A prosthetic thumb swings sideways on a bronze wheel of 24 teeth, module 0.5, 4 mm wide. Design the worm and shaft that drive it at 24:1. The shaft crosses the wheel's axis at right angles, 9 mm away; count along the shaft from that crossing. Two 3 mm bushes carry it on one side only, with their flanges facing outward at 6.5 and 27 mm. Just beyond the second bush the shaft must carry a spur gear 2.5 mm thick, through which the motor turns it. A clutch limits the wheel to 0.7 N·m, which is a thrust of 117 N along the shaft in either direction. The gears run in grease, and the thumb should not drift when the motor is off. One per hand, 150 a year.

The ratio asks for a single start, and the 9 mm centre distance for a pitch diameter of 6 mm. The lead angle is then 4.8°. It can drive backward only if friction falls below about 0.08, so in thin grease the motor's gearhead has to help hold it.

The threaded part is 7 mm long, because the wheel's tip circle reaches over 6.9 mm of it.

The worm overhangs its first bush. The thrust acts 3 mm off the axis and the teeth push apart with 43 N, which bends the 2.96 mm journal to about 250 MPa. That calls for quenched and tempered 42CrMo4, turned and threaded in one chucking and nickel-plated.

A 4.55 mm neck ends in a shoulder 0.05 mm from the first flange and takes thrust one way. A groove for a retaining clip beyond the gear takes it the other way. By a flat 1.1 mm from the axis the gear turns the shaft.

The part in FreeCAD (millimetres):

```python
"""Worm."""

import math
import FreeCAD as App
import Part
from FreeCAD import Vector

LEAD_IN = 0.3
RUN = 0.04  # running clearance, off the shaft
END_PLAY = 0.05
HOUSING_X = (7, 26.5)
CLIP_D, CLIP_GROOVE_D, CLIP_T, CLIP_GROOVE_W = 6, 2.3, 0.6, 0.7  # DIN 6799
WORM_MODULE = 0.5
WORM_D = 6
WORM_L = 7
BACKLASH = 0.08
SPUR_W = 2.5
WORM_FLAT = 1.1
SMALL_BUSH = (3, 5, 3, 7, 0.5)
SPUR_X = HOUSING_X[1] + SMALL_BUSH[4] + END_PLAY
WORM_SHOULDER = HOUSING_X[0] - SMALL_BUSH[4] - END_PLAY
WORM_LEAD = math.pi * WORM_MODULE
WORM_ROOT_D = WORM_D - 2.5 * WORM_MODULE


def turned(profile):
    """A solid of revolution about z from (radius, z) corners."""
    return Part.Face(outline(profile)).revolve(Vector(0, 0, 0), Vector(0, 0, 1), 360)


def outline(points):
    corners = [Vector(x, 0, z) for x, z in points]
    return Part.makePolygon(corners + corners[:1])


def brick(x, y, z):
    return Part.makeBox(x[1] - x[0], y[1] - y[0], z[1] - z[0], Vector(x[0], y[0], z[0]))


def sleeve(outside, bore, length):
    return Part.makeCylinder(outside / 2, length).cut(Part.makeCylinder(bore / 2, length))


JOURNAL_R = (SMALL_BUSH[0] - RUN) / 2
WORM_TIP_R, WORM_NECK_R = WORM_D / 2 + WORM_MODULE, WORM_ROOT_D / 2 - 0.1
WORM_GAP = WORM_LEAD / 2 + BACKLASH / 2 - 2.5 * WORM_MODULE * math.tan(math.radians(20))  # the groove's width at its root
CLIP_X = SPUR_X + SPUR_W
WORM_END = CLIP_X + CLIP_T + 1
WORM_BLANK = [(JOURNAL_R - LEAD_IN, WORM_END), (JOURNAL_R, WORM_END - LEAD_IN), (JOURNAL_R, WORM_SHOULDER), (WORM_NECK_R, WORM_SHOULDER), (WORM_NECK_R, WORM_L / 2), (WORM_TIP_R, WORM_L / 2), (WORM_TIP_R, -WORM_L / 2)]

root, beyond = WORM_ROOT_D / 2, WORM_TIP_R + 0.1
mouth = WORM_GAP / 2 + (beyond - root) * math.tan(math.radians(20))
helix = Part.Wire(Part.makeHelix(WORM_LEAD, WORM_LEAD, WORM_D / 2))
profile = outline([(root, -WORM_GAP / 2), (beyond, -mouth), (beyond, mouth), (root, WORM_GAP / 2)])
groove = helix.makePipeShell([profile], True, True)

worm = turned([(0, WORM_END), *WORM_BLANK, (0, -WORM_L / 2)]).rotated(Vector(0, 0, 0), Vector(0, 0, 1), 40)
for turn in range(-3, 3):
    worm = worm.cut(groove.translated(Vector(0, 0, turn * WORM_LEAD)))
worm = worm.cut(brick((WORM_FLAT, 3), (-3, 3), (SPUR_X, 40)))
worm = worm.cut(sleeve(CLIP_D, CLIP_GROOVE_D, CLIP_GROOVE_W).translated(Vector(0, 0, CLIP_X + CLIP_T - CLIP_GROOVE_W)))

result = worm
Part.show(result)
```
